In an aluminium bracket sits a ball bearing that locates a motor's shaft. When the bracket is hot it lets go of the bearing's outer ring, and this part must still hold the ring back.

Positions run along the shaft, toward the rotor.
- Outer ring: 80 across, corners rounded 1, its land reaching in to 68.4; end face at 27
- Bracket face round it: at 26.85, with four tapped M4 holes on a 93 circle
- Bearings vary in width by up to 0.12 below nominal
- Shaft collar inside: 50 across, turning
- Coil former: from position 30.2, outside radius 51
- Thrust: 590 N toward the rotor
- Quantity: 12,000 a year

A flat ring does the job. It is stamped from S355, tumbled and zinc plated. The bracket's face lies 0.15 below the bearing's, so the screws draw the plate down onto the bearing first and leave it slightly sprung. With the narrowest bearing 0.03 is still left, and the ring stays clamped.

The bore is 73. That laps the ring's flat face by 2.5 inside its rounded corner, stays outside the bearing's seal, and clears the turning collar by 11.5.

The outside is 105, which leaves 3.75 of metal beyond each 4.5 screw hole. It reaches under the coil former, so thickness is limited: at 2.5 the plate ends at 29.5, with 0.7 to spare. Thrust is no burden, at about 150 N a screw.

The model, in CadQuery:

```python
"""Bearing retainer. z = 0 is the face that lies on the bearing, at position 27; z runs toward the rotor."""

import math
import cadquery as cq

TIE_ANGLE = 22.5
CLEAR = {2.2: 2.5, 2.5: 2.7, 3: 3.4, 4: 4.5}
FRONT_SHOULDER_D = 73
RETAINER_D = 105
RETAINER_T = 2.5
RETAINER_PCD = 93


def sin(angle):
    return math.sin(math.radians(angle))


def cos(angle):
    return math.cos(math.radians(angle))


def polar(radius, angle):
    return radius * cos(angle), radius * sin(angle)


def ring_of(radius, count, first=0):
    return [polar(radius, first + 360 / count * k) for k in range(count)]


RETAINER_HOLES = ring_of(RETAINER_PCD / 2, 4, TIE_ANGLE)

retainer = (
    cq.Workplane("XY")
    .circle(RETAINER_D / 2)
    .circle(FRONT_SHOULDER_D / 2)
    .pushPoints(RETAINER_HOLES)
    .circle(CLEAR[4] / 2)
    .extrude(RETAINER_T)
)

result = retainer
```
